The input shaft of a right-angle gearbox carries its gear on the inner end, beyond both bearings. Positions are from the centre of the box, outward.

- A through shaft, 45 across, crosses at zero.
- The gear, 32 H6 bore, fills 33 to 61, on a square-ended 10 x 8 x 22 key from 33.5 to 55.5.
- A KM6 nut (M30 x 1.5, 7 high) with its MB6 tab washer, 1.25 thick, holds it from the inside.
- Two bearing cones, 35 bore, have their outer faces at 61 and 117.1, with a spacer pack between. The nut must clamp the lot.
- A lip seal for a 45 track fills 118 to 126.
- The customer's hub sits on 32 j6 from 130 to 180, with a 10 x 8 x 45 round-ended key and an M12 end screw.

Loads are 160 Nm, 4.2 kN at the teeth (38 out) and 1,200 N at 155. Make 600 a year.

One collar does two jobs: at 45 across it stops the outer cone at 117.1 and is also the seal's track. It is hardened there and ground. No bearing has to pass over it, because gear and cones all go on from the inner end. A 25 degree cone leads the lip on and ends in a flat shoulder, 41.6 across, for the hub.

The rest is C45, quenched and tempered, and steps down inwards: 35.02 for the cones, 32.015 for the gear, then the M30 thread with a 3 mm relief. The gear's seat stays 32 as far as 61, so the hub reaches the cone and the nut's clamp passes through the whole stack. The tip stops at 24, which is 1.5 clear of the through shaft.

A 5.2 slot takes the washer's tab. The key carries 10 kN on 22 x 3, or 152 MPa, and shear at the outer keyway is about 43 MPa.

The part in CadQuery (millimetres):

```python
"""Input shaft."""

import cadquery as cq
from math import pi, radians, tan

BEARING_BORE = 35
INNER_CONE = 61
ARBOR_CONE = 117
TRACK_D, LEAD_IN = 45, radians(25)  # the lips slide on to their tracks over a cone
INPUT_NOSE_D = 41.6
CONE_FIT, SWELL = 0.02, 1.6  # the fit as drawn; a cone's race swells, and takes that many times its fit from the play
INPUT_PLAY, NUT_SQUEEZE = 0.03, 0.006  # the play aimed at, cold; what the tight nut shortens the stack by
ALLOWANCE = round(2 * SWELL * CONE_FIT + NUT_SQUEEZE + INPUT_PLAY, 2)
OUTER_CONE = ARBOR_CONE + ALLOWANCE
END_D = 32
END_L = 50
INPUT_END = 180
END_THREAD, CENTRE_D, TIP_CENTRE = (12, 1.75, 32, 37), 16, 5  # 28 of full thread, as DIN 332-2
JOURNAL_D, COLLAR_D = BEARING_BORE + CONE_FIT, 45  # m6 under the cones
INPUT_STEP = INNER_CONE + 2.5  # the input gear's seat rises to the journal in a cone
RELIEF_W, RELIEF = 2, 0.3  # where the grinding wheel runs out
NUT_D = 30
INPUT_TIP, THREAD_END, THREAD_RELIEF_D, THREAD_RELIEF_W = 24, 33, 27.6, 3
TAB_SLOT = 5.2
TAB_FLOOR = 12.4
TAB_END = 36.5
KEY_W = 10
KEY_H = 8
KEY_SEAT = 5
KEYWAY_W, KEYWAY_R = KEY_W - 0.02, 0.5  # P9 in the shafts; rounded corners in shafts and hubs
END_KEY_L, GEAR_KEY_L, GEAR_KEY_Z = 45, 22, 44.5  # the gear keys have square ends and bear over their whole length
INPUT_BORE = 32
GEAR_FIT = 0.015
INPUT_KEYWAYS = [(GEAR_KEY_L + KEY_W, GEAR_KEY_Z, INPUT_BORE), (END_KEY_L, INPUT_END - END_L / 2, END_D)]


def revolved(*corners):
    """A round body from the (diameter, z) corners of its section."""
    return (
        cq.Workplane("XZ")
        .polyline([(d / 2, z) for d, z in corners])
        .close()
        .revolve(360, (0, 0, 0), (0, 1, 0))
    )


def tapped_hole(d, pitch, tapped, drilled, mouth, angle=90):
    """A countersunk blind thread below z = 0, ending in the drill's point."""
    core = round(d - pitch, 1)
    return revolved((0, 0), (mouth, 0), (d, (d - mouth) / 2 / tan(radians(angle / 2))), (d, -tapped), (core, -tapped),
                    (core, -drilled), (0, -drilled - core / 2 / tan(radians(70))))


seat, start, shoulder = INPUT_BORE + GEAR_FIT, THREAD_END + THREAD_RELIEF_W, INPUT_END - END_L
result = revolved(
    (0, INPUT_TIP + TIP_CENTRE),
    (2 * TIP_CENTRE * tan(pi / 6), INPUT_TIP),
    (NUT_D - 2 * 1.2, INPUT_TIP),
    (NUT_D, INPUT_TIP + 1.2),
    (NUT_D, THREAD_END),
    (THREAD_RELIEF_D, THREAD_END),
    (THREAD_RELIEF_D, start),
    (seat - 2 * 0.5, start),
    (seat, start + 0.5),
    (seat, INNER_CONE),
    (JOURNAL_D, INPUT_STEP),
    (JOURNAL_D, OUTER_CONE - RELIEF_W),
    (JOURNAL_D - 2 * RELIEF, OUTER_CONE - RELIEF_W),
    (JOURNAL_D - 2 * RELIEF, OUTER_CONE),
    (TRACK_D - 2 * 0.5, OUTER_CONE),
    (TRACK_D, OUTER_CONE + 0.5),
    (TRACK_D, shoulder - (TRACK_D - INPUT_NOSE_D) / 2 / tan(LEAD_IN)),
    (INPUT_NOSE_D, shoulder),
    (END_D, shoulder),
    (END_D, INPUT_END - 1),
    (END_D - 2 * 1, INPUT_END),
    (0, INPUT_END),
)

for length, z, d in INPUT_KEYWAYS:
    keyway = (
        cq.Workplane("YZ", origin=(d / 2 - KEY_SEAT, 0, z))
        .slot2D(length, KEYWAY_W, 90)
        .extrude(COLLAR_D / 2)
        .faces("<X")
        .edges()
        .fillet(KEYWAY_R)
    )
    result = result.cut(keyway)

result = result.cut(tapped_hole(*END_THREAD, CENTRE_D, 60).translate((0, 0, INPUT_END)))

# slot for the tab washer
tab_slot = (
    cq.Workplane("YZ", origin=(-TAB_FLOOR, 0, INPUT_TIP))
    .slot2D(2 * (TAB_END - INPUT_TIP), TAB_SLOT, 90)
    .extrude(-KEY_H)
)
result = result.cut(tab_slot)
```
